- Guard over and round a robotic mower's spinning blades. It rises and falls with them.
- Datum: the cutter carrier's foot face, on the spindle axis; up is positive, in mm. Angles run from the carrier's first screw hole; the mower's nose lies at 188°.
- Carrier: four pilot holes for 2.9 screws at radius 23.5, every 90°.
- A rubber flange, 1.9 thick, lies against the carrier from radius 27.5 outward. It must be squeezed to 1.5.
- The disc's hub, 38 across, is already on the shaft when this part goes on from below.
- Blades sweep 180 across at -22.
- The chassis opening is 201 across.
- Grass must reach the blades from the front; a 12 mm test finger must not.
- A blade that breaks loose carries 0.6 J.
- Wet grass, stones. 30,000 a year.

Two limits fix the size: blades sweeping 180 mm and an opening of 201 mm. At 194 mm outside, the rim leaves about 4 mm round the blade tips and 3.5 mm to the chassis.

It is injection moulded in PP-GF30, stiff enough to keep that gap and indifferent to wet grass. Walls are about 2.5 mm. The rim drops to -27, which is 5 mm below the blades, so a foot or a loose blade meets plastic first. Holding a broken blade is still to be tested.

Seventeen slots, 8 mm wide and 10 mm high, cross the rim around 188°. They let grass stand up into the cut and are too narrow for the finger. The rest of the rim is closed.

The middle hole is 39.2 mm, so the part passes over the fitted hub. Round it a raised ring, 1.5 mm high and 54 mm across, meets the carrier. It sets the rubber's squeeze however hard the four screws are tightened.

The model, in CadQuery:

```python
"""Shield. Here z is counted from the ground, at the highest cut; the carrier's foot face, the brief's datum, lies at z = CUP_Z."""

import cadquery as cq

WALL = 2.5
CLEAR_S = 3.2
DIAL_HEADING = -8
CUT_HIGH = 60
CUP_Z = 82
SHIELD_Z, SHIELD_R, SHIELD_SCREW_R = 78, 97, 23.5
SHIELD_FOOT, COMB_SLOT, COMB_ANGLES = CUT_HIGH - 5, (8, 10), range(-64, 65, 8)  # slots across its front let the grass in, and no finger


def make_shield():
    shield = (
        cq.Workplane("XZ")
        .polyline([(19.6, SHIELD_Z), (SHIELD_R - 12, SHIELD_Z), (SHIELD_R - 3.2, SHIELD_Z - 6), (SHIELD_R - 2.6, SHIELD_FOOT), (SHIELD_R, SHIELD_FOOT),
                   (SHIELD_R - 0.6, SHIELD_Z - 4.6), (SHIELD_R - 11.2, SHIELD_Z + WALL), (27, SHIELD_Z + WALL), (27, CUP_Z), (19.6, CUP_Z)])
        .close()
        .revolve(360, (0, 0, 0), (0, 1, 0))
    )
    screws = (
        cq.Workplane("XY", origin=(0, 0, SHIELD_Z - 1))
        .polarArray(SHIELD_SCREW_R, 0, 360, 4)
        .circle(CLEAR_S / 2)
        .extrude(CUP_Z - SHIELD_Z + 2)
    )
    slots = (
        cq.Workplane("XY", origin=(0, 0, SHIELD_FOOT))
        .polarArray(SHIELD_R, 180 + COMB_ANGLES[0] - DIAL_HEADING, COMB_ANGLES[-1] - COMB_ANGLES[0], len(COMB_ANGLES))
        .rect(12, COMB_SLOT[0])
        .extrude(COMB_SLOT[1], taper=3)
    )
    return shield.cut(screws).cut(slots)


result = make_shield()
```
